Where a servo's lead leaves its case, the wires need protecting from the edge and grass dust must stay out.

- Three wires, each 1.1 mm across, lie side by side. They are threaded through before soldering.
- Opening: 5.0 × 2.8 mm with 0.5 mm corner radii, in a wall 1.07 mm thick.
- The case splits across the opening, 0.8 mm above its lower edge, and closes on the part when four screws are tightened.
- Inside, a circuit board begins 1.3 mm behind the wall.
- The lead is bent and tugged whenever the plug is pulled. The part must not slip in or out, and should grip the wires.
- Vibration, and traces of gear grease.
- One per servo, 10,000 servos a year.

Because the opening splits, the part can be larger than its seat and be squeezed when the case closes. The waist is 5.3 × 3.1 mm for a 5.0 × 2.8 mm opening, and the wires' slot is 3.2 × 1.0 mm, slightly tight on three 1.1 mm wires. The rubber round them shrinks from 1.05 to 0.85 mm, about a fifth, which seals the wall and grips the lead.

A flange on each side, 6.2 × 4.0 mm, overlaps the opening by 0.6 mm all round and stops it sliding either way. Each is 0.9 mm thick, so the inner one ends short of the board. The waist is 1.17 mm long, 0.1 mm more than the wall, so the flanges slip over it easily. The outer flange's edge is rounded.

NBR withstands the grease. It is pressed in a split mould round a blade that forms the slot.

The part in FreeCAD (millimetres):

```python
"""Grommet. Lies along Z: inner flange, waist, outer flange; the three wires pass side by side."""

import math
import FreeCAD as App
import Part
from FreeCAD import Vector

CASE_L = 35.8
DRAFT = 0.5
UPPER_JOINT = 16.6
LOWER_JOINT = 3.2
SLIP = 0.05
MOTOR_ROOM = (33.2, 12.6)
DECK_UNDER = 16.2
BREAK = 0.1
WIRE_D = 1.1
LEAD_NOTCH, GROMMET_RIM, GROMMET_FLANGE_T = (5.0, 2.8), 0.6, 0.9
GROMMET_WAIST = tuple(size + 0.3 for size in LEAD_NOTCH)  # closing the case squeezes its wall by a fifth, onto the wires
SLOPE = math.tan(math.radians(DRAFT))
WAIST = 2 * (UPPER_JOINT - LOWER_JOINT) * SLOPE  # what draft takes off the case's length and width at the lower joint
TRAY_ROOM = tuple(size + 2 * (DECK_UNDER - LOWER_JOINT) * SLOPE for size in MOTOR_ROOM)
GROMMET_GAP = (CASE_L - WAIST - TRAY_ROOM[0]) / 2 + 2 * SLIP


def rounded_block(length, width, height, radius, z=0):
    block = Part.makeBox(length, width, height, Vector(-length / 2, -width / 2, z))
    upright = [e for e in block.Edges if e.BoundBox.ZLength > height / 2]
    return block.makeFillet(radius, upright)


def wire_slot():
    r = (WIRE_D - BREAK) / 2
    end = (3 * WIRE_D - BREAK) / 2
    x = end - r
    return Part.Face(Part.Wire([
        Part.LineSegment(Vector(-x, -r, 0), Vector(x, -r, 0)).toShape(),
        Part.Arc(Vector(x, -r, 0), Vector(end, 0, 0), Vector(x, r, 0)).toShape(),
        Part.LineSegment(Vector(x, r, 0), Vector(-x, r, 0)).toShape(),
        Part.Arc(Vector(-x, r, 0), Vector(-end, 0, 0), Vector(-x, -r, 0)).toShape(),
    ]))


flange = [size + 2 * GROMMET_RIM for size in LEAD_NOTCH]
height = 2 * GROMMET_FLANGE_T + GROMMET_GAP

grommet = rounded_block(*GROMMET_WAIST, GROMMET_FLANGE_T + GROMMET_GAP, 0.5)
for z in (0, GROMMET_FLANGE_T + GROMMET_GAP):
    grommet = grommet.fuse(rounded_block(*flange, GROMMET_FLANGE_T, 0.8, z))
grommet = grommet.removeSplitter()
grommet = grommet.makeFillet(0.5, [e for e in grommet.Edges if e.CenterOfMass.z > height - 0.01])
grommet = grommet.cut(wire_slot().extrude(Vector(0, 0, height)))

result = grommet
Part.show(result)
```
